A removable steel plate, 220 x 180 mm, closes an opening in the ceiling of an incubator chamber. This part seals the joint, so that humid air at 37 °C with 5% CO2 does not reach the blower motor in the dry space above.

Take the plate's centre as datum. The opening runs from x = -90 to 80 mm and from y = -65 to 65 mm, with 8 mm corner radii. Eight M4 studs pass down through the joint at x = -98, 0 and 98 and y = -78, 0 and 78, with none at the centre. Wing nuts, tightened by hand, close the joint to 2.1 mm. The pressure across it is at most 200 Pa. The plate comes down when the blower is serviced, and the seal must then close again. Ethanol is used for cleaning. Yearly number: 3,000.

Hand-tight wing nuts must close this joint, and the pressure is only 200 Pa, so a soft seal is enough. Closed-cell silicone sponge gives way under little force, keeps moisture out of its cells and stands warmth and ethanol.

The sheet is 3 mm thick. In a 2.1 mm joint it is squeezed by 0.9 mm, or 30%, which lets it follow thin sheet that is not quite flat between the studs.

The outline is that of the plate, 220 x 180 mm, and the window is that of the opening, 170 x 130 mm. The window sits 5 mm left of centre, so the land is 20 mm wide on the left and 30 mm on the right. At the narrowest place 5.75 mm of sponge remains between a stud hole and the window.

The eight 4.5 mm holes locate the gasket on the studs. It is one flat ring without joints, cut in a single stroke of a steel-rule die.

The model, in build123d:

```python
"""Plate gasket. The brief's datum, the plate's centre, lies here at x = 105, y = 310; the gasket's underside is z = 0."""

from build123d import *

CLEAR = 4.5
FAN_Y = 310
PLATE_AT, PLATE_W, PLATE_D, HATCH_AT, HATCH_W, HATCH_D = (105, FAN_Y), 220, 180, (100, FAN_Y), 170, 130
PLATE_STUDS = [(PLATE_AT[0] + x, FAN_Y + y) for x in (-98, 0, 98) for y in (-78, 0, 78) if x or y]
GASKET = 3
CUT = Mode.SUBTRACT


def level(z=0):
    return Plane.XY.offset(z)


def holes(plane, diameter, spots, reach=5):
    with Locations(*[plane.location * Pos(x, y) for x, y in spots]):
        Cylinder(diameter / 2, 2 * reach, mode=CUT)


def slab(width, height, radius, z0, z1, draft=0):
    with BuildPart() as piece:
        with BuildSketch(level(z0)):
            RectangleRounded(width, height, radius)
        extrude(amount=z1 - z0, taper=draft)
    return piece.part


with BuildPart() as gasket:
    with Locations(PLATE_AT):
        add(slab(PLATE_W, PLATE_D, 8, 0, GASKET))
    with Locations(HATCH_AT):
        add(slab(HATCH_W, HATCH_D, 8, 0, GASKET), mode=CUT)
    holes(Plane.XY, CLEAR, PLATE_STUDS)

result = gasket.part
```
